The pan closes the hot zone of a bench hot plate from below. It holds an insulation board and a spill tray (under 1 kg together) and seals to the deck through a soft gasket.

Datum: centre of its underside, x to the rear.
- Four post tops at (±91, ±91), z 0. At each, a 7 mm spigot, 1 mm long, enters the floor from above, an M6 stud goes on through it, and a 10 mm shoulder clamps it.
- Board 216 square; tray 209 square, up to z 48.7.
- Deck underside z 49.7; gasket 4 mm when squeezed, 260 x 234 outside, 224 square inside.
- Gas connectors with 8 mm spigots at (±120.5, 0).
- Deck holes for this gas, 2 mm, in rows at x ±118 (y to ±90) and x ±123 (y to ±95). The brim must lie under them all.
- Deck pegs, 5 mm: (120.5, 108) and (-120.5, -108). They centre the deck.
- Through the floor: 7.9 mm stem at the centre; three 3 mm moving pins on radius 17, at 0, 120 and 240°; 4 mm leads at (-10, 45), (20, 58); 6 mm leads at (20, -58), (40, -58); 5 mm rod at (78, -40).
- 120 to 145 °C, solvent vapour. 200 a year.

Vapour and heat point to stainless 304, which also conducts poorly towards the posts. The sheet is 1.21 mm, laser cut, folded and welded at the corners, so no vapour leaks out there.

The body is 222 mm square outside and leaves the board 1.8 mm a side. Its walls are 45.7 mm high, which puts the brim exactly one squeezed gasket below the deck. The brim measures 261 x 236 and backs the whole gasket. It is widest front and rear, where the gas connectors are welded in.

One deck peg enters a 5.2 mm round hole and the other a slot 2 mm longer, so the two fix the deck without fighting over their spacing. Floor passages are kept small because each one leaks heat: 5 mm for the moving pins, 6 and 8 mm for the leads. The post holes are 7.15 mm, a close fit that centres the pan on its spigots.

The model, in FreeCAD:

```python
"""Pan. Its corners are welded shut, and its brim lies under all the deck holes"""

import FreeCAD as App
import Part
from FreeCAD import Vector
from math import cos, radians, sin

T = 1.52
THIN = 1.21
SEAM = 0.1
ROOT_GAP = 0.2
DECK = 205
VENT_ROWS = {118: 19, 123: 20}
PLATE_T = 15
PLATE_SCREWS = 182
SENSORS, TERMINALS, EARTH_ROD = [(-10, 45), (20, 58)], [(20, -58), (40, -58)], (78, -40)
STANDOFF_H = 35
STANDOFF_SPIGOT = (7, 1)
PIN_WAY = 6
PAN_W = 222
PAN_BRIM = (261, 236)
PILOT_D = 5
PILOT_Y = 108
GASKET_GAP = 4
BOSS_SPIGOT = 8
STEM_D = 7.938
KEEPER_HOLE = 5
PIN_R = 17
UNDER = DECK - PLATE_T
PAN_Z = UNDER - STANDOFF_H - THIN
BRIM_Z = DECK - T - GASKET_GAP
PLENUM_X = sum(VENT_ROWS) / 2


def corners(length, width):
    return [(a * length / 2, b * width / 2) for a in (-1, 1) for b in (-1, 1)]


def polar(radius, *angles):
    return [(radius * cos(radians(a)), radius * sin(radians(a))) for a in angles]


POSTS = corners(PLATE_SCREWS, PLATE_SCREWS)
PINS = polar(PIN_R, 0, 120, 240)
BOSSES, PILOTS = [(PLENUM_X, 0), (-PLENUM_X, 0)], [(PLENUM_X, PILOT_Y), (-PLENUM_X, -PILOT_Y)]


def block(length, width, height, x=0, y=0, z=0):
    """A box centred on x and y, standing on z."""
    return Part.makeBox(length, width, height, Vector(x - length / 2, y - width / 2, z))


def bend(x, z, radius, start, end):
    """An arc about (x, z) in the XZ plane."""
    points = [Vector(x + u, 0, z + v) for u, v in polar(radius, start, (start + end) / 2, end)]
    return Part.Arc(*points).toShape()


def channel(width, height, t, brim, length):
    """A folded U section by its outside sizes, with brims turned out; the inner radius is t. It runs along y."""
    w = width / 2
    low, high = 2 * t, height - 2 * t
    outline = Part.Wire([
        Part.makeLine(Vector(0, 0, 0), Vector(w - 2 * t, 0, 0)),
        bend(w - 2 * t, low, 2 * t, -90, 0),
        Part.makeLine(Vector(w, 0, low), Vector(w, 0, high)),
        bend(w + t, high, t, 180, 90),
        Part.makeLine(Vector(w + t, 0, height - t), Vector(w + brim, 0, height - t)),
        Part.makeLine(Vector(w + brim, 0, height - t), Vector(w + brim, 0, height)),
        Part.makeLine(Vector(w + brim, 0, height), Vector(w + t, 0, height)),
        bend(w + t, high, 2 * t, 90, 180),
        Part.makeLine(Vector(w - t, 0, high), Vector(w - t, 0, low)),
        bend(w - 2 * t, low, t, 0, -90),
        Part.makeLine(Vector(w - 2 * t, 0, t), Vector(0, 0, t)),
        Part.makeLine(Vector(0, 0, t), Vector(0, 0, 0)),
    ])
    half = Part.Face(outline).extrude(Vector(0, length, 0))
    whole = half.fuse(half.mirror(Vector(0, 0, 0), Vector(1, 0, 0))).removeSplitter()
    return whole.translated(Vector(0, -length / 2, 0))


def discs(height, *patterns):
    """Round holes to cut, as pairs of diameter and places."""
    return [Part.makeCylinder(d / 2, height, Vector(x, y, 0)) for d, places in patterns for x, y in places]


def slot(centres, width, height, x, y):
    """A slot to cut, lying along x."""
    a, r = centres / 2, width / 2
    outline = Part.Wire([
        Part.makeLine(Vector(x - a, y - r, 0), Vector(x + a, y - r, 0)),
        Part.Arc(Vector(x + a, y - r, 0), Vector(x + a + r, y, 0), Vector(x + a, y + r, 0)).toShape(),
        Part.makeLine(Vector(x + a, y + r, 0), Vector(x - a, y + r, 0)),
        Part.Arc(Vector(x - a, y + r, 0), Vector(x - a - r, y, 0), Vector(x - a, y - r, 0)).toShape(),
    ])
    return Part.Face(outline).extrude(Vector(0, 0, height))


def tray(length, width, height, t, brim):
    """Four walls folded up from a floor, edge to edge, with a relief in each corner; the end brims run on round the corners."""
    folds = []
    for across, along, turn in ((length, width, 0), (width, length, 90)):
        fold = channel(across, height, t, brim, along - 2 * t - 2 * ROOT_GAP)
        # The floor and the bends stop short of the walls
        for y in (-along / 2, along / 2):
            fold = fold.cut(block(2 * across, 4 * t + 2 * SEAM, 5 * t, 0, y, -2.5 * t))
        folds.append(fold.rotated(Vector(0, 0, 0), Vector(0, 0, 1), turn))
    body = folds[0].fuse(folds[1]).removeSplitter()
    for x, y in corners(length, width):
        body = body.cut(block(6 * t, 6 * t, 5 * t, x, y, -2.5 * t))
    z = height - t
    brims = block(length + 2 * brim, width + 2 * brim, t, z=z)
    brims = brims.cut(block(length + 4 * t, width - t, t, z=z))
    brims = brims.cut(block(length - 2 * t + 2 * ROOT_GAP, width + 2 * brim, t, z=z))
    return body.fuse(brims).removeSplitter()


height = BRIM_Z - PAN_Z
pan = tray(PAN_W, PAN_W, height, THIN, PAN_BRIM[0] - PAN_W)

blank = block(*PAN_BRIM, height)
blank = blank.makeFillet(8, [e for e in blank.Edges if e.BoundBox.ZLength > height / 2])
pan = pan.common(blank)

holes = discs(height, (STANDOFF_SPIGOT[0] + 0.15, POSTS), (STEM_D + 0.8, [(0, 0)]), (KEEPER_HOLE, PINS), (PIN_WAY, SENSORS),
              (8, [*TERMINALS, EARTH_ROD]), (BOSS_SPIGOT + 0.2, BOSSES), (PILOT_D + 0.2, PILOTS[:1]))
holes.append(slot(2, PILOT_D + 0.2, height, *PILOTS[1]))

result = pan.cut(holes).removeSplitter()
Part.show(result)
```
